Two of a toy quadcopter's four rotors turn anticlockwise, seen from above, and each needs a propeller that goes straight on the motor: 200,000 a year. From the top face of the motor can, the plain 1.0 mm shaft stands 6 mm high, and a collar 9.1 mm across rises 1 mm round it; the rotor works over a 57 mm hole in the soft body. It should lift 15.7 g in hover and about 27 g at 32,000 rpm, where the motor gives 1.2 mN m, and it must survive being knocked by furniture and fingers.

A knocked blade should bend rather than snap, which points to PP, injection-moulded in one piece. The diameter is 48 mm, leaving 4.5 mm to the hole's edge in plan.

Two broad blades are twisted from 21° at 10 mm radius to 11° at 20 mm. That is a steady pitch of about 24 mm (2π × 20 × tan 11°), so the outer blade works evenly. The section is a cambered aerofoil with a round nose, since a square one would waste torque. Measured square to the blade, it thins from 1.0 mm near the hub to 0.74 mm at the tip. It ends in a trailing edge of 0.6 mm near the hub and 0.7 mm at the tip, which the mould can fill from the thicker middle of the blade.

The hub's blind bore is 0.95 mm, a press fit on the shaft. It is 4 mm deep, so the hub stops 2 mm above the can and clears the collar by 1 mm. The 27 g is an estimate for a thrust test.

The model, in FreeCAD:

```python
"""Propeller CCW. z = 0 is the hub's underside, 2 mm above the top face of the motor can."""

import math
import FreeCAD as App
import Part
from FreeCAD import Vector

LEAD_IN = 0.3
SHAFT_D = 1
SHAFT_L = 6
PROP_D, HUB_D, HUB_H, HUB_GAP, BLADE_Z = 48, 4.4, 6, 2, 3.6
HUB_GRIP = 0.05  # the bore is so much under the shaft: half of what PP stretches before it yields
STATIONS = [(1, 30, 1.2, 1.3, -1.3), (5, 28, 1.1, 2.8, -3.4), (10, 21, 1, 4, -5), (15, 14.5, 0.9, 4.1, -4.7), (20, 11, 0.85, 3.2, -3.3), (22.8, 10, 0.8, 2, -1.8),
            (PROP_D / 2, 9.5, 0.75, 0.6, -0.5)]
STATION_HALF, CAMBER = 6, 0.7
AEROFOIL, TRAILING_LAND = [(0.02, 0.5), (0.08, 0.85), (0.3, 1), (0.6, 0.95)], 0.7


def camber_point(across, angle, hand, lift=0):
    """A point of a station's camber line, so far toward the leading edge, or one lifted off that line."""
    return hand * across, BLADE_Z + across * math.tan(math.radians(angle)) - CAMBER * (across / STATION_HALF) ** 2 + lift


hand = 1

shares = [share for share, _ in AEROFOIL] + [1]
steps = [-math.sqrt(share) for share in shares[::-1]] + [0] + [math.sqrt(share) for share in shares]
sections = []
for radius, angle, thick, nose_y, tail_y in STATIONS:
    depths = [thick * share for _, share in AEROFOIL] + [TRAILING_LAND]
    upper, lower = ([camber_point(nose_y + share * (tail_y - nose_y), angle, hand, side * depth / 2) for share, depth in zip(shares, depths)] for side in (1, -1))
    points = [Vector(radius, y, z) for y, z in [*upper[::-1], camber_point(nose_y, angle, hand), *lower]]
    curve = Part.BSplineCurve()
    curve.interpolate(Points=points, Parameters=steps)
    sections.append(Part.Wire([curve.toShape(), Part.LineSegment(points[-1], points[0]).toShape()]))
blade = Part.makeLoft(sections, True, False, False, 8)

bore, deep = (SHAFT_D - HUB_GRIP) / 2, SHAFT_L - HUB_GAP
hub = Part.makeCone(HUB_D / 2 - 0.1, HUB_D / 2, BLADE_Z)
hub = hub.fuse(Part.makeCone(HUB_D / 2, HUB_D / 2 - 0.1, HUB_H - BLADE_Z, Vector(0, 0, BLADE_Z))).removeSplitter()
hub = hub.makeFillet(0.7, [e for e in hub.Edges if e.CenterOfMass.z > HUB_H - 0.01])
hub = hub.cut(Part.makeCylinder(bore, deep))
hub = hub.cut(Part.makeCone(bore + LEAD_IN, bore, LEAD_IN))

result = hub.multiFuse([blade, blade.rotated(Vector(0, 0, 0), Vector(0, 0, 1), 180)]).removeSplitter()
Part.show(result)
```
